Twenty supports a year hold the guide shafts of a welding machine's carriage. Each lies along a beam's face, over a slot 8.2 mm wide that takes M4 nuts, and bears a 12 mm shaft 1,240 mm long with its axis 11 mm off the face. Rollers run along the shaft to 542 mm either side of its middle; their rims pass 15.25 mm off the face, and wipers leave a way 19 mm wide. M4 screws cross the shaft's ends 575 and 605 mm from the middle. The rollers press toward the beam with up to 300 N and sideways with up to 750 N. One of the two shafts hangs under its beam and must not sag between its end screws.

The shaft needs a bed all along, and a long milled cradle would be slow to make. A stock 6063-T6 holder profile, sawn to 1,240 mm, has everything in its section.

A 7.9 mm tongue centres it in the slot. The bed wraps the shaft to about 54 degrees either side of its lowest point and takes most of the sideways load. At 750 N the shaft also leans on the lips, which is to be tested. These two thin lips reach 2.5 mm past the shaft's middle and hold it down, also when it hangs. They end 13.5 mm off the face, 1.75 mm under the rollers' rims, and the section is 16 mm wide.

Five M4 screws, 240 mm apart, fix it to the beam. Their heads must vanish under the shaft, so 8 mm counterbores go down to 2.5 mm above the beam's face. Four more holes at the ends let the shaft's own screws through.

CAD program (build123d, mm):

```python
"""Shaft support."""

import math
from build123d import *

UP = (0, 0, 1)
FRONT = (0, -1, 0)
BACK = (0, 1, 0)
RIGHT = (1, 0, 0)
BELOW = (Align.CENTER, Align.CENTER, Align.MAX)
CLEARANCE = {3: 3.4, 4: 4.5, 5: 5.5, 6: 6.6, 8: 9}
COUNTERBORE = {4: 8, 5: 9.5, 6: 11, 8: 15}
SHAFT_D, SHAFT_L, SHAFT_RISE = 12, 1240, 11
SUPPORT_GRIP = 2.5
SUPPORT_BED = [(5, 7.5), (5, 2.5), (8, 2.5), (8, 0), (3.95, 0), (3.95, -2.5)]
SUPPORT_LIP = [(6.6, 0), (8, 0), (8, 9), (6.8, 13.5), (5.43, 13.5), (6.6, 10.5)]
SHAFT_SCREW_X, SUPPORT_SCREW_X = (-605, -575, 575, 605), (-480, -240, 0, 240, 480)


def on(x, y, z, way=UP, along=None):
    """A place whose z axis points the given way, and whose x axis runs along."""
    return Plane((x, y, z), x_dir=along or (BACK if way[0] else RIGHT), z_dir=way).location


def mirrored(half):
    """A closed outline, counter-clockwise, from its right half given top to bottom."""
    return [(-x, y) for x, y in half] + half[::-1]


def drilled(places, d, depth, point=False):
    with Locations(*places):
        Cylinder(d / 2, depth, align=BELOW, mode=Mode.SUBTRACT)
        if point:
            with Locations((0, 0, -depth)):
                Cone(0, d / 2, d / 2 / math.tan(math.radians(59)), align=BELOW, mode=Mode.SUBTRACT)


def support_section():
    """The profile system's stock shaft holder: two spring lips reach round the shaft's middle, and hold it down in its bed all along."""
    with BuildSketch() as section:
        Polygon(*mirrored(SUPPORT_BED), align=None)
        with Locations((0, SHAFT_RISE)):
            Circle(SHAFT_D / 2, mode=Mode.SUBTRACT)
        lip = Polygon(*SUPPORT_LIP, align=None)
        mirror(lip, Plane.YZ)
    return section.sketch


with BuildPart() as support:
    extrude(support_section(), amount=SHAFT_L / 2, both=True)
    drilled([on(0, -2.5, z, FRONT) for z in SHAFT_SCREW_X + SUPPORT_SCREW_X], CLEARANCE[4], SHAFT_RISE)
    drilled([on(0, SHAFT_RISE, z, BACK) for z in SUPPORT_SCREW_X], COUNTERBORE[4], SHAFT_RISE - SUPPORT_GRIP)

result = support.part
```
